- Window for the lamps under a quadcopter's arm, which show the pilot which way it is facing.
- The arm has an opening 26 × 7 mm with round ends, slightly wider toward the inside.
- Datum: the ledge round the opening's inner end, 1.2 mm wide. The arm's outer skin is 7 mm below it.
- A flat circuit board lies 1 mm above the ledge and is screwed down there. Its screw posts leave 31 mm between them.
- The lamps hang from the board within 22 × 4 mm, and need free depth below them.
- The light should be visible from the side as well as from below.
- Landings in grass, grit, sunlight, a little warmth from the lamps.
- Needed: 200,000 a year.

The lens must be clear and survive knocks, so it is polycarbonate from a polished mould, in a UV-stabilised grade, as the plain one yellows in sunlight. Acrylic would be as clear but chips more easily.

It is a small tub, 25.8 × 6.8 mm at the bottom, which leaves about 0.1 mm all round in the opening. It reaches 8 mm below the ledge and so stands 1 mm proud of the skin, where light can leave sideways. The bottom edge is rounded to 1.5 mm, so grass slides past.

Walls and floor are 1.1 mm thick. The room's bottom edge is rounded to 0.4 mm, which keeps the corner at 1.1 mm as well. A sharp edge would leave only 0.93 mm there and a notch from which polycarbonate can crack under a knock. Above that rounding the room inside is at least 23.6 × 4.6 mm, and it is almost 8 mm deep. That is enough for the lamps except at its round ends, where the four corners of a full 22 × 4 mm would run 0.1 to 0.2 mm into the wall. Before the mould is made, the board's drawing must show those corners free; lamps that keep within 22 × 3 mm at the ends clear the wall. A 1 mm flange, 28.6 × 9.6 mm, fills the space between ledge and board, so the board's own screws trap the lens. The mould is gated on that flange, where the mark stays hidden.

The model, in build123d:

```python
"""Lamp lens. z runs up from its bottom, so the ledge is at z = 8. LENS_BOTTOM and LENS_SEAT are heights in the quadcopter; only their difference counts here."""

import math
from build123d import *

DRAFT = 0.6  # degrees, on the walls inside and out
LENS = (26, 7)
LENS_BOTTOM = 128
LENS_SEAT = 136
LENS_FLANGE = 1
LENS_WALL = 1.1


def level(z, toward=1):
    return Plane((0, 0, z), x_dir=(1, 0, 0), z_dir=(0, 0, math.copysign(1, toward)))


def taper(length, width, tip, root, corner=0.0, angle=DRAFT):
    """A rib, pad or core along z, of that size at its tip and drafted toward its root."""
    with BuildPart() as feature:
        with BuildSketch(level(tip, root - tip)):
            if 2 * corner == width:
                SlotOverall(length, width)
            elif corner:
                RectangleRounded(length, width, corner)
            else:
                Rectangle(length, width)
        extrude(amount=abs(root - tip))
        draft(feature.faces().sort_by(Axis.Z)[1:-1], level(tip, tip - root), angle)
    return feature.part


height = LENS_SEAT - LENS_BOTTOM
length, width = LENS[0] - 0.2, LENS[1] - 0.2
with BuildPart() as room:
    add(taper(length - 2 * LENS_WALL, width - 2 * LENS_WALL, LENS_WALL, height + LENS_FLANGE, (width - 2 * LENS_WALL) / 2))
    fillet(room.edges().group_by(Axis.Z)[0], 1.5 - LENS_WALL)  # no notch, and the corner is as thick as the walls
with BuildPart() as lens:
    add(taper(length, width, 0, height, width / 2))
    fillet(lens.edges().group_by(Axis.Z)[0], 1.5)
    with BuildSketch(level(height)):
        SlotOverall(LENS[0] + 2.6, LENS[1] + 2.6)
    extrude(amount=LENS_FLANGE)
    add(room.part, mode=Mode.SUBTRACT)

result = lens.part
```
